A robot station's base has two parallel rails, 120 mm high, with their inner faces 640 mm apart. Four members join them. Two lie under a 20 mm seat plate whose top is level with the rails; the other two carry the ends of a deck, with their own tops level with the rails. The robot's column can press down with 4.2 kN at the middle of one member, and sag there tilts the whole arm. Nothing may hang below the rails. The base stands in a dry hall, and 800 members are needed a year.

Stiffness matters more than strength here, so I want depth. Under the seat plate 120 − 20 = 100 mm is left, and I use all of it: a box section of 80 × 100 × 5 mm, standing upright. Its second moment of area is 2.26 × 10⁶ mm⁴. With 4.2 kN at the middle of 640 mm it sags 0.058 mm, 0.048 from bending and about 0.01 from shear in its two upright walls, and is stressed to 15 MPa, even if I count the ends as free to turn.

The same section serves under the deck, where the load is lighter, so there is one piece to saw and stock. S235 welds readily to the rails. The ends are cut square, 640 mm apart, and their edges are broken by 0.3 mm. There are no holes: the seat is welded on, and the deck is held by the rails.

The part in CadQuery (millimetres):

```python
"""Cross member."""

import cadquery as cq

SPINE_W = 800
TUBE_WALL, TUBE_R = 5, 10
RAIL_W = 80
MEMBER_W, MEMBER_H = 80, 100
EDGE_BREAK = 0.3  # the chamfer on the cut ends


def box_tube(w, h, wall, r, length):
    bore = cq.Workplane("XY").box(w - 2 * wall, length, h - 2 * wall).edges("|Y").fillet(r - wall)
    return cq.Workplane("XY").box(w, length, h).edges("|Y").fillet(r).cut(bore)


part = box_tube(MEMBER_W, MEMBER_H, TUBE_WALL, TUBE_R, SPINE_W - 2 * RAIL_W)

result = part.faces("<Y or >Y").edges().chamfer(EDGE_BREAK)
```
